- Mounts a gear reducer upright on a laser cutter's carriage, so that its pinion can be pushed into mesh with a rack below.
- Carriage plate: its top face is the height datum. It has a 92 hole round the pinion's axis, and four M8 threads 78 either way along the travel and 30 either way across.
- The rack's teeth lie from 26 to 50 below the datum.
- Reducer: pilot 60, four M6 threads on a 75 circle, screwed from below. Pinion teeth from 36 to 58 below the mounting face.
- Peak tooth force: 1680 N along the travel, 610 N away from the rack.
- The mesh needs 2 of adjustment either way, across the travel.
- The carriage is 196 long in the direction of travel; screw heads stand 67 ahead of the axis, and the nuts of two limit switches 53 behind it.

The heights settle the thickness. The pinion stays within the rack's width only if the reducer's face lies 8 to 10 mm above the carriage, so a flat 10 mm plate is enough and nothing needs to be stepped.

It measures 100 x 180 mm and is milled from 6061 plate. The 60 mm bore centres the reducer and has a 0.5 mm chamfer as a lead-in. Four 6.6 mm holes take the reducer's screws. Their heads hang below, reach 42.5 mm from the axis, and so still clear the 46 mm radius of the carriage's hole when the plate is shifted by 2 mm.

That shift comes from four slots, 9 x 13 mm, that run across the travel. Once the mesh is set, the clamped M8 screws hold the 610 N that pushes the pinion off the rack.

CAD program (CadQuery, mm):

```python
"""Reducer plate. z = 0 is the face that the reducer stands on, 10 above the carriage's top face; x runs across the travel, y along it."""

import cadquery as cq

CLEAR = {3: 3.4, 4: 4.5, 5: 5.5, 6: 6.6, 8: 9, 10: 11}  # ISO 273, medium
REDUCER_PILOT = 60
REDUCER_PCD = 75
ADJUST_W, ADJUST_L, ADJUST_R, ADJUST_T, ADJUST_HOLES = 100, 180, 6, 10, (60, 156)

plate = (
    cq.Workplane("XY")
    .rect(ADJUST_W, ADJUST_L)
    .extrude(-ADJUST_T)
    .edges("|Z")
    .fillet(ADJUST_R)
)
plate = plate.faces(">Z").workplane(origin=(0, 0, 0)).hole(REDUCER_PILOT)
plate = plate.faces(">Z").edges("%CIRCLE").edges(cq.selectors.RadiusNthSelector(-1)).chamfer(0.5)
plate = (
    plate.faces(">Z")
    .workplane(origin=(0, 0, 0))
    .rarray(*ADJUST_HOLES, 2, 2)
    .slot2D(CLEAR[8] + 4, CLEAR[8])
    .cutThruAll()
)
plate = (
    plate.faces(">Z")
    .workplane(origin=(0, 0, 0))
    .polarArray(REDUCER_PCD / 2, 45, 360, 4)
    .hole(CLEAR[6])
)

result = plate
```
